Both eyes of a talking head tilt together on this piece, by 20° up and down. Sizes count from the middle of the fixed 3 mm tilt shaft, in mm.

- The shaft is held by a web 4 thick in the middle. The eyelids' hubs begin 5.4 to each side.
- Each eye's arm has a foot that is screwed on from below, 5.2 down, with 2.2 mm screws 19 back, at 30 ± 3.4 to each side. The arm itself ends 15.3 back.
- A 23 x 12 servo turns the eyes. Its shaft points up, 30 back on the centre line. Its tabs rest 6 down, with holes 8.5 left and 19.5 right. It goes in from behind with its lead on.
- A rod's ball link, M2, sits 20 left, 30 back and 9 down, with its foot at 17 left. It pulls with up to 27 N.
- The eyes must not roll visibly.

One per head, 100 a year, indoors.

The rod pulls 20 mm off centre, and that decides the shape. It twists the cradle with 27 × 20 = 540 N mm, which two narrow knuckles have to hold. They fill the room between web and lids, 3 mm each, with centres 7.4 mm apart. The nearer one then carries about 87 N, or 10 MPa on the shaft. A web behind the shaft joins their arms, so that these don't bend separately and roll the eyes.

PA12 powder printing suits the open shape and the number. The bores stand upright in the bed, and both are reamed in line to 3.05 mm.

A bar 5 mm thick reaches out to both eyes and holds their screws in 1.75 mm pilots. The servo's platform is 6 mm thick and open at the rear, so that servo and lead slide in together. A 3 mm hole beside it takes a threaded insert for the ball link.

CAD program (build123d, mm):

```python
"""Eye cradle. The middle of the tilt shaft lies at (0, -80, 0); back is +y, left is +x and up is +z."""

from build123d import *

EYE_X = 30
EYE_Y = -80
DOWN = (0, 0, -1)
LEFT = (1, 0, 0)
RIGHT = (-1, 0, 0)
SIDES = (1, -1)
CUT = Mode.SUBTRACT
PILOT_22 = 1.75
PIN_BORE = 3.05


def block(x0, x1, y0, y1, z0, z1):
    return Solid.make_box(abs(x1 - x0), abs(y1 - y0), abs(z1 - z0), Plane((min(x0, x1), min(y0, y1), min(z0, z1))))


def peg(d, at, way, length):
    return Solid.make_cylinder(d / 2, length, Plane(at, z_dir=way))


def outline(points, radius=0):
    face = Face(Wire.make_polygon([(*p, 0) for p in points]))
    return face.fillet_2d(radius, face.vertices()) if radius else face


def across(points, x0, x1, radius=0):
    """A prism along x on an outline of (y, z) points."""
    return Solid.extrude(Plane.YZ.offset(x0) * outline(points, radius), (x1 - x0, 0, 0))


def upright(points, z0, z1, radius=0):
    return Solid.extrude(Pos(0, 0, z0) * outline(points, radius), (0, 0, z1 - z0))


def mirrored(points):
    return [*points, *((-a, b) for a, b in reversed(points) if a)]


MICRO = dict(name="Micro servo", case=(-17, 6), half=6, bottom=-17, tab=2, deck=6, boss=(11.6, 9.5), ears=4.75, holes=[(-19.5, 0), (8.5, 0)], hole=2.3,
             spline=(4.8, 21, 13), screw=2, rating=(0.07, 0.23, 600), amps=0.7, core=1)
HORN_TOP = 14
EYE_AXIS = (EYE_Y, 0)
SPINE = 3
KNUCKLE = 2
KNUCKLE_OUT = 5.2
EYE_YAW_SHAFT, EYE_YAW_DECK = (0, -50), -6
CRADLE_TOP, CRADLE_UNDER, CRADLE_PIN = -0.2, -5.2, (-50, -9)
CRADLE_BAR = (-64.5, -57.5)
GIMBAL_SCREWS = [(3.4, -61), (-3.4, -61)]
CRADLE_WEB = [(-74, CRADLE_TOP), (-62, CRADLE_TOP), (-62, EYE_YAW_DECK - 6), (-74, CRADLE_UNDER)]  # y, z: it joins the two arms, so that the rod doesn't roll the eyes
BALL_FACE = SPINE + HORN_TOP

x, y = EYE_YAW_SHAFT
with BuildPart() as p:
    add(upright(mirrored([(EYE_X + 6.5, CRADLE_BAR[0]), (EYE_X + 6.5, CRADLE_BAR[1]), (24, CRADLE_BAR[1]), (22, -59)]), CRADLE_UNDER, CRADLE_TOP))
    for s in SIDES:
        add(across([(EYE_Y, 3.5), (-72, CRADLE_TOP), (-62, CRADLE_TOP), (-62, CRADLE_UNDER), (-74, CRADLE_UNDER), (EYE_Y, -3.5)], s * (KNUCKLE + 0.2), s * KNUCKLE_OUT))
        add(peg(8, (s * KNUCKLE_OUT, *EYE_AXIS), (-s, 0, 0), KNUCKLE_OUT - KNUCKLE - 0.2))
    add(across(CRADLE_WEB, -KNUCKLE_OUT, KNUCKLE_OUT))
    add([block(-23, BALL_FACE, -62, y + 4.5, EYE_YAW_DECK - 6, EYE_YAW_DECK), block(-23, BALL_FACE, -62, -57, EYE_YAW_DECK, -3)])
    add(block(x + MICRO["case"][0] - 0.2, x + MICRO["case"][1] + 0.2, y - 6.2, y + 7, -20, 0), mode=CUT)
    add([peg(PILOT_22, (x + u, y, 0), DOWN, 20) for u, _ in MICRO["holes"]] + [peg(PILOT_22, (s * EYE_X + u, v, 0), DOWN, 6) for s in SIDES for u, v in GIMBAL_SCREWS], mode=CUT)
    add([peg(PIN_BORE, (-9, *EYE_AXIS), LEFT, 18), peg(3, (BALL_FACE, *CRADLE_PIN), RIGHT, 5)], mode=CUT)

result = p.part
```
